Rear face of a plug-in router supply; two per chassis, 6,000 a year. Datum: bay's middle, shell's underside and front; x right seen from the front, y back, z up, mm.

It seats at y 461 on the shell, which begins beyond x ±100.5. On one side it shares a 12 mm post with the next supply. M3 threads: x/z 105.5/20 and -105.5/60; it must fit one way up.

It closes a case with sides at x ±98.5 inside, ±99.7 outside, and its lid at z 86. Rivets: sides y 455, z 57 right, 35 left; lid y 453.5, x 0/±9; floor's upturned edge z 9, x ±25/±75. The shell's cover ends at y 421.

It carries 60 mm fans at x -6/56, z 50, holes 50 apart; a C14 inlet, body 27 x 31, at -62/45, screws 40 apart; a switch, 19 x 12.7, at -62/72; a lamp at 66/16.8; M3 handle screws at x ±93, z 10.5/80.5. Air openings at most 6 wide. Hand pull 100 N.

One sheet carries everything: 1.2 mm galvanised steel, punched with the burrs inward and folded.

To stop on the shell, the plate needs tabs beyond the case's width. They reach x ±111, over 10 mm onto a post only 12 mm wide, so two supplies' tabs can't lie side by side there. Each tab is therefore 28 mm high and stands round its own screw, at z 12 to 40 on the right and 52 to 80 on the left. That also leaves no thread behind the screws if the supply is turned over.

The top turns forward over the lid and ends at y 422, 1 mm behind the cover. A side flange 28 mm high at each edge takes the rivet in the case's side.

The fan grilles are 5 mm square holes at a pitch of 6.25, 64% open; 69 of them fill the circle of each fan. The captive screws' holes are flared inside, so their retainers can be spread there and lie flush.

The model, in CadQuery:

```python
"""Faceplate. Its top flange lies on the lid, behind the cover. The tabs stand at two heights, so that it fits one way up."""

import cadquery as cq
from math import hypot, sqrt

W, D, H = 438, 461, 88
T, R = 1.2, 1  # sheet, inner bend radius
BEND = T + R  # room that a bend takes
ROOF = H - T  # underside of the cover
FLANGE = 12
LEDGE = W / 2 - FLANGE  # inner edge of the walls' flanges
RELIEF = 1.5
RIVET_HOLE = 2.5
RIVET_HEAD = 5
RIVET_CONE = 120
CLEAR = {3: 3.4, 4: 4.5}
CLINCH = {3: (4.2, 6.3, 1.5), 4: (5.4, 7.9, 2)}  # hole, body, height
DIVIDER_W = 12
BAY_PLAY = 0.8
BAY_X = (LEDGE + DIVIDER_W / 2) / 2
CASE_X, CASE_TOP = BAY_X - DIVIDER_W / 2 - BAY_PLAY, ROOF - BAY_PLAY
TOP_Y, TOP_NOTCH, TOP_RIVETS = 422, (15, 2.5), [(x, 453.5) for x in (-9, 0, 9)]
SKIRT_RIVETS = [(50 * (i - 1.5), 9) for i in range(4)]
CHEEKS, CHEEK_H, CHEEK_RIVET = [(1, 57), (-1, 35)], 28, 455  # the faceplate's side flanges
HANDLE_X = 93
HANDLE_Z = 45.5
HANDLE_SPAN = 70
HANDLE_FEET = [(s * HANDLE_X, HANDLE_Z + k * HANDLE_SPAN / 2) for s in (-1, 1) for k in (-1, 1)]
CAPTIVES, TAB_X, TAB_Z, CAPTIVE_HOLE = [(105.5, 20), (-105.5, 60)], 111, (-8, 20), 5.5
FLARE = 0.6
FAN_HOLES = 50
FAN_X = (-6, 56)
FAN_Z = 50
FAN_SCREWS = [(x + i * FAN_HOLES / 2, FAN_Z + k * FAN_HOLES / 2) for x in FAN_X for i in (-1, 1) for k in (-1, 1)]
MESH, MESH_PITCH = 5, 6.25
GRILLE = [(i * MESH_PITCH, k * MESH_PITCH) for i in range(-4, 5) for k in range(-4, 5) if hypot(i, k) < 4.5]
INLET_AT, INLET_BODY, INLET_HOLES = (-62, 45), (27, 31, 20), 40  # IEC 60320 C14
INLET_SCREWS = [(INLET_AT[0] + s * INLET_HOLES / 2, INLET_AT[1]) for s in (-1, 1)]
SWITCH_AT, SWITCH_BODY = (-62, 72), (19, 12.7, 11)
CARD_X = 66
CARD_T = 1.6
CARD_STANDOFF = 12
CARD_Z = T + CARD_STANDOFF
LAMP_HOLE, LAMP_Z = 4, CARD_Z + CARD_T + 2


def slab(xs, ys, zs):
    """A box by its extents."""
    size = [abs(b - a) for a, b in (xs, ys, zs)]
    return cq.Workplane("XY").box(*size).translate(tuple(sum(pair) / 2 for pair in (xs, ys, zs)))


def flange(plane, width, leg):
    """A bend and the flat leg behind it. plane: its origin is the middle of the sheet's edge, on its inner face; the sheet runs along x and bends toward y."""
    c = sqrt(0.5)
    return (
        cq.Workplane(plane)
        .moveTo(0, -T)
        .threePointArc((BEND * c, R - BEND * c), (BEND, R))
        .lineTo(BEND, R + leg)
        .lineTo(R, R + leg)
        .lineTo(R, R)
        .threePointArc((R * c, R - R * c), (0, 0))
        .close()
        .extrude(width / 2, both=True)
    )


edge = CASE_X - T - BEND
face = slab((-CASE_X, CASE_X), (D, D + T), (T, CASE_TOP - R))
for x, z in CAPTIVES:
    face = face.union(slab((0, TAB_X * x / abs(x)), (D, D + T), (z + TAB_Z[0], z + TAB_Z[1])))
for s, z in CHEEKS:
    face = (
        face.cut(slab((s * (edge - R), s * CASE_X), (D, D + T), (z - CHEEK_H / 2 - RELIEF, z + CHEEK_H / 2 + RELIEF)))
        .union(slab((0, s * edge), (D, D + T), (z - CHEEK_H / 2, z + CHEEK_H / 2)))
        .union(flange(cq.Plane((s * edge, D, z), (s, 0, 0), (0, 0, -s)), CHEEK_H, FLANGE - BEND))
        .cut(
            cq.Workplane("YZ", origin=(s * (CASE_X - T), CHEEK_RIVET, z))
            .circle(RIVET_HOLE / 2)
            .extrude(2 * T, both=True)
        )
    )
face = face.union(
    flange(cq.Plane((0, D, CASE_TOP - R), (0, 0, 1), (1, 0, 0)), 2 * CASE_X, D - R - TOP_Y - TOP_NOTCH[1])
).union(
    slab((TOP_NOTCH[0] - CASE_X, CASE_X - TOP_NOTCH[0]), (TOP_Y, TOP_Y + TOP_NOTCH[1]), (CASE_TOP, CASE_TOP + T))
)

# Rivets in the top flange and the skirt
face = (
    face.copyWorkplane(cq.Workplane("XY", origin=(0, 0, CASE_TOP + T)))
    .pushPoints(TOP_RIVETS)
    .cskHole(RIVET_HOLE, RIVET_HEAD, RIVET_CONE)
)
face = (
    face.copyWorkplane(cq.Workplane(cq.Plane((0, D + T, 0), (-1, 0, 0), (0, 1, 0))))
    .pushPoints([(-x, z) for x, z in SKIRT_RIVETS])
    .cskHole(RIVET_HOLE, RIVET_HEAD, RIVET_CONE)
)

face = (
    face.copyWorkplane(cq.Workplane("XZ", origin=(0, D, 0)))
    .pushPoints(HANDLE_FEET)
    .hole(CLEAR[3])
    .pushPoints(CAPTIVES)
    .cskHole(CAPTIVE_HOLE, CAPTIVE_HOLE + 2 * FLARE, 90)
    # Fan seats, inlet, switch and lamp
    .pushPoints([(x + u, FAN_Z + v) for x in FAN_X for u, v in GRILLE])
    .rect(MESH, MESH)
    .cutBlind(-T)
    .pushPoints(FAN_SCREWS)
    .hole(CLEAR[4])
    .pushPoints([INLET_AT])
    .rect(INLET_BODY[0] + 0.4, INLET_BODY[1] + 0.4)
    .cutBlind(-T)
    .pushPoints(INLET_SCREWS)
    .hole(CLINCH[3][0])
    .pushPoints([SWITCH_AT])
    .rect(SWITCH_BODY[0] + 0.2, SWITCH_BODY[1] + 0.2)
    .cutBlind(-T)
    .pushPoints([(CARD_X, LAMP_Z)])
    .hole(LAMP_HOLE)
)

result = face
```
